This part closes the rear of a plastic screw drum and lets it turn at 250 rpm on a still 30 mm shaft, in gritty sewage, with 400 N of thrust either way and 470 N across in a landing. The shaft also leads off heat from the drum's motor: at rated load in a dry pipe, with 20 °C outside, it reaches 70 °C or more at the bearings. With depth measured inward from the drum's end face, the drum has a 100.6 mm recess 4 deep, a 74 mm opening through its 15 mm wall, and six M5 inserts on an 87 mm circle; two 30 × 42 × 7 bearings start at 16.5 mm and are held by a 2 mm shim and a 42 mm circlip, and two 35 × 45 × 7 seals run on a sleeve outside them. A fixed collar, 50 to 55 mm across, reaches 5.5 mm in from outside, the shaft widens at 40 mm, the closed drum must be leak-tested through this part, and 200 a year are wanted.

Bearings, seals and spigot must share one axis, so I turn the hub from 6061 and anodise it black. The outer rings turn with the drum and would creep in a loose seat. The seat is 0.02 mm tight, which the aluminium's extra growth uses up near 60 °C. On a shaft at 70 °C the hub can get warmer than that: at 70 °C the seat is 42 × 50 × 0.000011 - 0.02 = 0.003 mm loose. The press fit alone therefore wouldn't hold the outer rings in a dry pipe, so I also set them in the seat with retaining compound. It fills that gap and keeps the rings from creeping. I choose a medium-strength grade for 150 °C, so that worn bearings can still be pressed out; it is spread thinly on the seat and kept off the bearings' seals.

A 1.5 mm shoulder separates seals and bearings and takes thrust one way; shim and circlip take it the other way. The hub ends at 38.5 mm, clear of the wider shaft.

The fixed collar runs in a groove 8.5 mm deep with 0.5 mm on each side. Filled with grease, it keeps grit and rags from the lips. The floor under it is only 1.5 mm thick and 3.5 wide. Thrust and landing together put about 6 N/mm on its inner edge, which bends it with 6 × 1.75 / 0.375 = 28 MPa.

The 4 mm flange takes six countersunk M5 screws, so nothing stands proud. A spigot with an O-ring seals the opening, and a sunk M3 hole serves for testing and draining.

The part in FreeCAD (millimetres):

```python
"""Rear hub."""

import math
import FreeCAD as App
import Part
from FreeCAD import Vector

Z_AXIS = Vector(0, 0, 1)


def tan(degrees):
    return math.tan(math.radians(degrees))


def polar(radius, angle):
    return App.Rotation(Z_AXIS, angle).multVec(Vector(radius, 0, 0))


def ring_of(radius, count):
    return [polar(radius, 360 * k / count) for k in range(count)]


CLEARANCE = {2: 2.4, 2.5: 2.9, 3: 3.4, 4: 4.5, 5: 5.5}
SUNK_HEAD = 2.24  # ISO 10642: head diameter over thread diameter
GROOVE_DEPTH = 1.55
PLAY = 0.1  # of spigots and pockets, a side
HUB_GRIP = 0.02  # N7 seats in the aluminium hubs, tight up to 60 C; above that, retaining compound holds the outer rings
HUB_R = 37
HUB_L = 10
HUB_FLANGE_R = 50
HUB_FLANGE_T = 4
HUB_SCREWS = ring_of(43.5, 6)
HUB_GROOVE_Z, TURNED_GROOVE_W = -8.3, 2.65
TEST_PORT, TEST_PLUG_D, TEST_PLUG_SINK = polar(32.5, 150), 6.5, 3  # the closed drum is tested for leaks and drained here
REAR_BEARING, REAR_BEARING_Z, REAR_HUB_R, REAR_HUB_Z = (30, 42, 7), -16.5, 25, -38.5  # 6806, two
REAR_SEAL = (35, 45, 7)  # two, with grease between
REAR_CLIP = (44.5, 1.75, 1.85, 4.1, 5.9, 7.1)  # DIN 472 42: groove diameter, thickness, groove width, ring width, height of the lugs, gap
CLIP_SHIM = (41.8, 37, 2)
SEAL_SINK = 1
MAZE_RS = (25, 27.5)
MAZE_GAP = 0.5
MAZE_DEPTH = 8.5


def turned(points):
    """A solid of revolution about Z from a section in XZ."""
    section = Part.Face(Part.makePolygon([*points, points[0]]))
    return section.revolve(Vector(0, 0, 0), Z_AXIS, 360)


def half_section(*corners):
    """A turned piece's section in XZ, from corners (r, z). A corner's third number is its chamfer."""
    points = []
    for before, corner, after in zip((corners[-1], *corners), corners, (*corners[1:], corners[0])):
        here = Vector(corner[0], 0, corner[1])
        if len(corner) > 2:
            for near in (before, after):
                along = Vector(near[0], 0, near[1]) - here
                along.normalize()
                points.append(here + along * corner[2])
        else:
            points.append(here)
    return points


def grooved(radius, z, depth=GROOVE_DEPTH, width=TURNED_GROOVE_W):
    """The four corners of a turned groove that begins at z."""
    return (radius, z), (radius - depth, z), (radius - depth, z + width), (radius, z + width)


def bore(*steps, above=1):
    """A stepped hole down from z = 0 through corners (diameter, depth). It also clears what stands up to `above`."""
    return turned([Vector(0, 0, above), Vector(steps[0][0] / 2, 0, above),
                   *[Vector(d / 2, 0, -depth) for d, depth in steps], Vector(0, 0, -steps[-1][1])])


def countersunk(size, depth):
    head, hole = SUNK_HEAD * size, CLEARANCE[size]
    return bore((head, 0), (hole, (head - hole) / 2), (hole, depth))


MAZE_GROOVE_RS = (MAZE_RS[0] - MAZE_GAP, MAZE_RS[1] + MAZE_GAP)


def hub_outside(body_r, end):
    """Body, spigot with its O-ring groove, flange, and the groove for the fixed collar, from the inner end outward."""
    r, (inner, outer) = HUB_R - PLAY, MAZE_GROOVE_RS
    return ((body_r, end, 1), (body_r, -HUB_L), (r, -HUB_L, 0.6), *grooved(r, HUB_GROOVE_Z, GROOVE_DEPTH - PLAY), (r, -HUB_FLANGE_T),
            (HUB_FLANGE_R, -HUB_FLANGE_T, 0.5), (HUB_FLANGE_R, 0, 0.5), (outer, 0), (outer, -MAZE_DEPTH), (inner, -MAZE_DEPTH), (inner, 0))


def seal_seat(size):
    """From the hub's face inward: the lead-in and the plain H8 bore of DIN 3760, for two seals."""
    r = size[1] / 2
    return (r + SEAL_SINK * tan(20), 0), (r, -SEAL_SINK), (r, -SEAL_SINK - 2 * size[2])


def hub(section):
    holes = [countersunk(5, HUB_FLANGE_T).translated(place) for place in HUB_SCREWS]
    holes.append(bore((TEST_PLUG_D, TEST_PLUG_SINK), (3, TEST_PLUG_SINK), (3, HUB_L)).translated(TEST_PORT))  # M3
    return turned(section).cut(holes)


SHOULDER_Z = REAR_BEARING_Z - 2 * REAR_BEARING[2]
REAR_CLIP_Z = SHOULDER_Z - CLIP_SHIM[2]

seat, shoulder, seal_end = (REAR_BEARING[1] - HUB_GRIP) / 2, 19.5, -SEAL_SINK - 2 * REAR_SEAL[2]

result = hub(half_section(*hub_outside(REAR_HUB_R, REAR_HUB_Z), *seal_seat(REAR_SEAL), (shoulder, seal_end), (shoulder, REAR_BEARING_Z), (seat, REAR_BEARING_Z),
                          *grooved(seat, REAR_CLIP_Z, seat - REAR_CLIP[0] / 2, -REAR_CLIP[2]), (seat, REAR_HUB_Z, 0.8)))
Part.show(result)
```
